- Keeps a pinion at its height on a motor shaft that points down.
- The shaft is 8 mm in diameter. At the motor's nose it has a collar 11 mm across that turns with it; the nose around the collar stands still.
- The pinion's upper face is 12.15 mm below the collar's face. A retaining ring under the pinion holds the stack.
- The part passes through a fixed hole of 14.5 mm.
- The pinion is a spur gear, so there is no steady thrust, only knocks. Up to 5,676 rpm.
- Teams take it off and refit it by hand.
- 400 a year.

All this part has to do is fill 12.15 mm between two faces that turn together, so it is a plain tube of that length.

The outside is 11 mm, the same as the shaft's collar. It therefore bears on the collar and stays off the fixed nose, and it has 1.75 mm of air all round in the 14.5 mm hole. The bore is 8.2 mm: loose enough to slide on by hand over a used shaft, close enough to run without noticeable shake.

With no thrust to carry, strength doesn't matter, and 6061 keeps the spinning mass low. It is drilled from bar and faced to length, with 0.3 mm chamfers.

The part in CadQuery (millimetres):

```python
"""Pinion spacer."""

import cadquery as cq

EDGE = 0.3
DRIVE_PINION_WIDTH = 9.5
PLATE_T = 6.35
PLATE_GAP = 47.6
SPACER_T = 7
DECK_H = PLATE_GAP + PLATE_T
MOTOR_H = DECK_H + SPACER_T
DRIVE_PINION_H = 35.8
MOTOR_PILOT_H = 3.5
MOTOR_SHAFT_D = 8
PINION_SPACER_D = 11

PINION_SPACER_L = MOTOR_H - MOTOR_PILOT_H - DRIVE_PINION_H - DRIVE_PINION_WIDTH

result = (
    cq.Workplane("XY")
    .circle(PINION_SPACER_D / 2)
    .circle((MOTOR_SHAFT_D + 0.2) / 2)
    .extrude(PINION_SPACER_L)
    .faces("<Z or >Z")
    .edges()
    .chamfer(EDGE)
)
```
